A hand-tightened ring nut locks a drone's folding arm. This part clicks over teeth in the nut's end as it is tightened, and stops it from loosening. Origin: on the guide bore's axis at the nut's toothed face; x toward the nut, z away from the arm.

- Guide bore 5 mm, open at x=-4, with its floor at x=-19.
- Tooth gaps 2.5 mm wide, centred on y=0, and 2.2 mm deep. The nut's rim reaches up to z=-0.8.
- Tightening teeth arrive from -y and must push the part back; loosening teeth arrive from +y and must be barred, with 230 N.
- A spring of 4.5 mm outside diameter bears on the rear at x=-12, with 3.4 N, rising to 7.7 N.
- A thumb button's stem, 5 mm long and 3.8 mm wide, stands on it at x=-8.5, z=1.6, with an M2 screw from above. The stem slides in a slot 4 mm wide, whose ends stop it, and draws the part back by 2.5 mm.
- Rain and grit; 800 a year.

A round bolt suits a drilled bore, so it is turned from 303 stainless, which cuts freely and resists rust. It is 4.85 mm across and 13.9 mm long.

The tip enters the gap by 1.9 mm, short of the 2.2 mm floor, and the 2.5 mm stroke draws it 0.6 mm clear. Toward +y it has a square flank at 1.15 mm, 0.1 mm from the gap's side. Toward -y a 45° bevel lets each tightening tooth push it back, and a 0.4 mm land between them keeps the edge from being sharp.

The flank touches the tooth over about 1.3 x 1.9 mm, so 230 N presses with some 95 MPa.

A flat 5.2 mm long, 1.6 mm above the axis, seats the button's stem and keeps the bolt from turning. The M2 hole goes right through it.

The part in CadQuery (millimetres):

```python
"""Latch bolt. Its tip is square toward the teeth that would loosen the collar, and bevelled toward those that tighten it.
The collar is the ring nut. Its toothed face, the brief's x=0, lies at x=-12 here; y and z are the brief's."""

import cadquery as cq

COLLAR_START = -12
LATCH_BITE = 1.9
BOLT_D, BOLT_BACK, BOLT_FLAT, BOLT_SEAT, BOLT_TIP = 4.85, -24, 1.6, 5.2, dict(square=1.15, land=0.4, long=2.5)
KNOB_X = -20.5

BOLT_FRONT = COLLAR_START + LATCH_BITE

r, tip = BOLT_D / 2, BOLT_TIP
heel = tip["square"] - tip["land"]

bolt = cq.Workplane("YZ", origin=(BOLT_BACK, 0, 0)).circle(r).extrude(BOLT_FRONT - BOLT_BACK)
square = cq.Workplane(origin=(BOLT_FRONT - tip["long"], tip["square"], 0)).box(
    tip["long"], r, 2 * BOLT_D, centered=(False, False, True)
)
bevel = (
    cq.Workplane()
    .polyline([(BOLT_FRONT, heel), (BOLT_FRONT - BOLT_D, heel - BOLT_D), (BOLT_FRONT, heel - BOLT_D)])
    .close()
    .extrude(BOLT_D, both=True)
)
seat = cq.Workplane(origin=(KNOB_X, 0, BOLT_FLAT)).box(BOLT_SEAT, BOLT_D, r, centered=(True, True, False))
knob_hole = cq.Workplane(origin=(KNOB_X, 0, 0)).circle(2 / 2).extrude(BOLT_D, both=True)

result = bolt.cut(square).cut(bevel).cut(seat).cut(knob_hole)
```
